Under the ceiling of a fume chamber, this part holds a fleece pad of 260 x 460 x 12 mm flat against the ceiling's air openings and lets 125 m³/h of solvent-laden air through. Users change the pad every one to three months from inside the chamber, without tools. From the filter's middle on the ceiling's underside (x forward, y sideways), the openings fill 240 x 440 mm, M4 threads are at (-25, -252) and (25, 252), and screw heads 7.6 mm across stand 2.2 mm down at (0, ±246) and (±155, ±150); a lamp reflector begins 146 mm ahead, the rear wall is 206 mm behind and side nuts are 298 mm out, and 400 are needed a year.

A shallow pan carries the pad, so both come down together. It is 1.2 mm DC01 steel, laser cut, folded and powder coated.

Inside, the pan is 3 mm longer and wider than the pad. Flanges 32 mm wide turn outward at its two sides and lie on the ceiling, which leaves exactly 12 mm for the pad. At 265 mm from front to back, the pan passes between the four outer screw heads.

Two 6 mm holes in the flanges take M4 thumb screws. Two 10 mm holes fit over the screw heads at (0, ±246) and locate the grille while the user reaches for the screws.

The floor has 111 slots of 70 x 5 mm with 7 mm webs between rows. Their 0.038 m² passes the flow at 0.0347 / 0.038 = 0.9 m/s, slow enough to cost little pressure.

CAD program (build123d, mm):

```python
"""Intake grille. It carries the prefilter under the ceiling, and comes down into the chamber when its two thumb screws are out.

The origin is under the filter's middle, on the underside of the pan's floor, 13.21 mm below the ceiling's underside; z points up.
"""

from build123d import *

SHEET = 1.21
RELIEF, SEAM = 0.6, 0.5  # at folded corners, which stay open
SLOT_W, SLOT_PITCH, SLOT_ROWS = 5, 12, 37
INTAKE_L, INTAKE_PITCH = 70, 88
PREFILTER_L, PREFILTER_W, PREFILTER_T, PREFILTER_PLAY = 260, 460, 12, 1.5
GRILLE_LIP, GRILLE_SCREWS = 32, [(-25, -252), (25, 252)]  # about the filter's middle
POST_PITCH = (310, 300)
END_POST_Y = 246
LOW = (Align.CENTER, Align.CENTER, Align.MIN)
SIDES = (-1, 1)


def grid(x_pitch, y_pitch):
    return [(i * x_pitch / 2, j * y_pitch / 2) for i in SIDES for j in SIDES]


POSTS = grid(*POST_PITCH) + [(0, s * END_POST_Y) for s in SIDES]  # the screw heads under the ceiling, about the filter's middle


def folded(points, radii=None, t=SHEET):
    """The section of a bent sheet, which lies to the left of the line through the points; radii are inside ones."""
    face = [Vector(p) for p in points]
    lefts = [Vector(a.Y - b.Y, b.X - a.X).normalized() for a, b in zip(face, face[1:])]
    back = [p + (a + b) * t / (1 + a.dot(b)) for p, a, b in zip(face, lefts[:1] + lefts, lefts + lefts[-1:])]
    with BuildSketch() as section:
        Polygon(*face, *back[::-1], align=None)
        for p, q, a, b, radius in zip(face[1:], back[1:], lefts, lefts[1:], radii or [round(t, 1)] * 4):
            outer, inner = (p, q) if a.cross(b).Z > 0 else (q, p)
            fillet(section.vertices().sort_by_distance(inner)[0], radius)
            fillet(section.vertices().sort_by_distance(outer)[0], radius + t)
    return section.sketch


def channel(width, height, lip=0, t=SHEET):
    right = [(width / 2, 0), (width / 2, height)] + [(width / 2 - lip, height)] * bool(lip)
    return folded([(-x, z) for x, z in reversed(right)] + right, t=t)


def pan(length, width, height, side_lip=0, t=SHEET):
    """A sheet with four walls folded up; the side walls close over the end walls."""
    bend = t + round(t, 1)
    foot = bend + RELIEF
    with BuildPart() as part:
        extrude(Plane.XZ * channel(length, height, t=t), width / 2 - bend, both=True)
        extrude(Plane.YZ * channel(width, height, side_lip, t), length / 2 - bend, both=True)
        with Locations((0, 0, foot)):
            with GridLocations(0, width - t, 1, 2):
                Box(length, t, height - foot * (2 if side_lip else 1), align=LOW)
            with GridLocations(length - t, 0, 2, 1):
                Box(t, width - 2 * (t + SEAM), height - foot, align=LOW)
    return part.part


margin = 2 * (PREFILTER_PLAY + SHEET)
with BuildPart() as grille:
    add(pan(PREFILTER_L + margin, PREFILTER_W + margin, PREFILTER_T, side_lip=-GRILLE_LIP))
    corners = grille.edges().filter_by(Axis.Z).group_by(Axis.Y)
    fillet(corners[0] + corners[-1], 5)
    with BuildSketch(), GridLocations(INTAKE_PITCH, SLOT_PITCH, 3, SLOT_ROWS):
        SlotOverall(INTAKE_L, SLOT_W)
    extrude(amount=SHEET, mode=Mode.SUBTRACT)
    with Locations(*GRILLE_SCREWS):
        Hole(3)
    with Locations(*POSTS[4:]):
        Hole(5)  # the screw heads at (0, ±246) guide it

result = grille.part
```
